- Supports a single paper-covered lead, 6.8 thick, that links the feet of two high-voltage coils, and keeps it away from the earthed lower yoke clamp.
- Datum: an M8 bolt hole in the clamp's flange, on the flange's top face.
- The flange ends 19.5 outward of the bolt; the tank wall stands at 101.
- The lead crosses at right angles, 56 outward and 16 up.
- An insulating board starts 13 inward of the bolt. The coils' feet are 30 above the flange.
- A wooden strip, 64 x 20 x 10, closes over the lead, with 4 x 30 wood screws 20 to each side of it.
- The lead is laid in from above. It is tested at 35 kV.
- Under oil, at up to about 100 °C; 2,000 a year.

One bolt on the flange, and a lead 56 mm further out: a short wooden arm bridges that. Densified wood is both the insulator and the structure.

The arm is a 20 x 20 stick, 100 long, with a 9 mm hole for the bolt. It starts 12 inward of the bolt, just short of the insulating board, and ends 88 outward, 13 short of the tank wall. The 20 height plus the 10 mm strip just fills the 30 mm under the coils' feet.

An 8 mm notch, 8 deep with a round bottom, takes the lead with a wrap of paper, and puts about 36 mm between lead and flange. Its edges are chamfered 1.5 so that they don't cut the paper. Two 3 mm pilot holes go right through, because the screws reach the full 20 mm. The inner screw is loose metal between lead and flange, 14.6 from the one and 14.5 from the other's edge, so only 29 of the 36 mm insulates. At 35 kV that is 1.2 kV a millimetre, which wood under oil bears.

The model, in CadQuery:

```python
"""Star cleat. It is bolted to the lower clamp, and holds the star link off it.

x points outward from the lead's middle, and y upward from the arm's top. The brief's datum, the bolt hole on the flange's top face, lies at x = -56, y = -20.
"""

import cadquery as cq

CLEAR = {4: 4.5, 5: 5.5, 6: 6.6, 8: 9, 10: 11, 12: 13, 16: 17.5, 20: 21}
EDGE = 0.5
PAD_T = 2  # pressboard washers and liners
PACKETS = [(145, 45), (130, 78), (110, 105), (85, 126), (55, 141)]  # strip width, depth over that step
CORE_D = PACKETS[-1][1]
WOOD_T = 20
CLAMP_GAUGE = 25.5
CLAMP_Y = CORE_D / 2 + PAD_T
ROD_Y = CLAMP_Y + CLAMP_GAUGE
LINE_SEAT_D = 8
LEAD_SEAT_EDGE = 1.5
STAR_CLEAT_IN_Y = 86
STAR_Y = 154
LEAD_KEEPER_L, LEAD_KEEPER_XS, SHORT_PILOT_L = 64, (-20, 20), 23
PILOT_D = 3


def lead_board(start, end, width, seats, screw_xs):
    """A board whose edge lies on y = 0, with pilot holes in it for a keeper, and a round-bottomed notch for each seat, (x, diameter)."""
    board = (
        cq.Workplane("XY")
        .box(end - start, width, WOOD_T, centered=(False, False, True))
        .translate((start, -width, 0))
    )
    for x, diameter in seats:
        board = board.cut(
            cq.Workplane("XY").center(x, 0).slot2D(2 * diameter, diameter, 90).extrude(WOOD_T / 2, both=True)
        )
    for x, diameter in seats:
        notch = cq.selectors.BoxSelector(
            (x - diameter / 2 - EDGE, -diameter - EDGE, -WOOD_T),
            (x + diameter / 2 + EDGE, 0, WOOD_T),
        )
        board = board.faces("|Z").edges(notch).chamfer(LEAD_SEAT_EDGE)
    return (
        board.copyWorkplane(cq.Workplane("ZX"))
        .pushPoints([(0, x) for x in screw_xs])
        .hole(PILOT_D, SHORT_PILOT_L)
    )


cleat = (
    lead_board(STAR_CLEAT_IN_Y - STAR_Y, LEAD_KEEPER_L / 2, WOOD_T, [(0, LINE_SEAT_D)], LEAD_KEEPER_XS)
    .copyWorkplane(cq.Workplane("ZX"))
    .pushPoints([(0, ROD_Y - STAR_Y)])
    .hole(CLEAR[8])
)

result = cleat
```
